- Couples a servo motor to the hollow input of a strain wave reducer in a robot's wrist.
- Datum: the reducer's input face, seen from the motor.
- Reducer input: 29 mm bore, six M3 threads 5.6 mm deep on a 35.5 mm circle.
- Motor shaft: 14 mm, with a 5 x 16 mm key. Its shoulder lies 14.5 mm before the face, and its end 11.5 mm beyond it.
- The motor must not push on the reducer's input endwise.
- Room: a 50 mm bore round the hub, before the face.
- 2 N m at peak, both directions, up to 5,000 rpm. 300 a year.

Torque is small here; running true at 5,000 rpm matters more. The hub is turned from C45 bar with its bore and pilot on one axis, then drilled and broached for the key.

A nose fits the reducer's 29 mm bore for 11 mm and centres the hub. A 44 mm flange, 5 mm thick, bears on the input face and stays 3 mm clear of the housing. Behind it the body narrows to 26 mm, which leaves room for the M3 heads. M3 x 10 screws enter the threads by 5 mm.

The hub starts 13.5 mm before the face, 1 mm short of the shaft's shoulder. It can slide on the key, so the motor doesn't press on the reducer. Its 24.5 mm length covers the whole key, whose force at peak is only 2 / 0.007 = 286 N.

The part in CadQuery (millimetres):

```python
"""Input hub. Couples the J6 motor to its reducer; z = 0 bears on the input."""

import cadquery as cq

PLAY = 0.04  # comes off a pilot's diameter
CLEAR = {3: 3.4, 4: 4.5, 5: 5.5, 6: 6.6, 8: 9, 10: 11, 12: 13.5}

WRIST_MOTOR = {"shaft": 14, "key": 5}
WAVE_BORE = 29
WAVE_INPUT = (35.5 / 2, 30, 360, 6)  # radius, start, sweep, count


def keyway_to(motor):
    """From the axis to the floor of a hub's keyway, DIN 6885."""
    return motor["shaft"] / 2 + motor["key"] / 2 - 0.2


INPUT_FLANGE, INPUT_T, INPUT_PILOT = 44, 5, (WAVE_BORE - PLAY) / 2
HUB_BACK, HUB_NOSE, HUB_SLEEVE = 13.5, 11, 26
BORE = WRIST_MOTOR["shaft"] / 2

# Half section, with the shaft's bore and its lead-in at the back
hub = (
    cq.Workplane("XZ")
    .polyline([
        (BORE + 0.5, -HUB_BACK),
        (HUB_SLEEVE / 2, -HUB_BACK),
        (HUB_SLEEVE / 2, -INPUT_T),
        (INPUT_FLANGE / 2, -INPUT_T),
        (INPUT_FLANGE / 2, 0),
        (INPUT_PILOT, 0),
        (INPUT_PILOT, HUB_NOSE - 0.5),
        (INPUT_PILOT - 0.5, HUB_NOSE),
        (BORE, HUB_NOSE),
        (BORE, -HUB_BACK + 0.5),
    ])
    .close()
    .revolve(360, (0, 0), (0, 1))
)

keyway = (
    cq.Workplane("XY", origin=(0, 0, -HUB_BACK))
    .box(keyway_to(WRIST_MOTOR), WRIST_MOTOR["key"], HUB_BACK + HUB_NOSE, centered=(False, True, False))
)

screws = (
    cq.Workplane("XY")
    .polarArray(*WAVE_INPUT)
    .circle(CLEAR[3] / 2)
    .extrude(-INPUT_T)
)

result = hub.cut(keyway).cut(screws)
```
